The battery of a small robot lies on a flat plastic plate, with signal leads running underneath. Two of these parts, one near each end, keep the battery off the leads and stop it sliding.

- Battery: 45.5 mm long in x, 24.5 mm deep in y, 62 g, centred on x = 0 and strapped down across its middle.
- Leads: 1.3 mm thick, lying on the plate from x -14 to 0, and crossing the whole depth of the battery.
- The battery's sleeve is thin film over soft cells, so nothing hard or sharp may touch it.
- A hand may press on the battery with 50 N for a moment.
- Quantity: 2,000 a year.

The soft cells call for foam, and the 1.3 mm leads call for more height than that: 1.5 mm. The pad is a strip of 5 x 16 mm with 1 mm corners, laser cut from sheet, so it needs no die. It sticks to the plate.

Centred at x ±17, it spans 14.5 to 19.5 mm. That is 0.5 mm clear of the outermost lead and still inside the battery's end at 22.7 mm. The 16 mm length stays within the battery's 24.5 mm depth.

The pads don't carry the hand. 25 N on 80 mm² is 0.3 MPa, which flattens soft foam, and with only 0.2 mm to spare the battery then rests on the leads until the hand lifts. Whether the leads' insulation bears that has to be tested.

The strap presses all the time. A pull of 5 N in it draws the battery down with 10 N, 5 N on each pad. That is 0.06 MPa, which already squeezes soft foam by more than the 0.2 mm. So the strap must be drawn only until it lies snug, and the leads under the battery must still move freely afterwards.

CAD program (CadQuery, mm):

```python
"""Battery pad."""

import cadquery as cq

PAD = (5, 16, 1.5)

result = cq.Workplane("XY").box(*PAD, centered=(True, True, False)).edges("|Z").fillet(1)
```
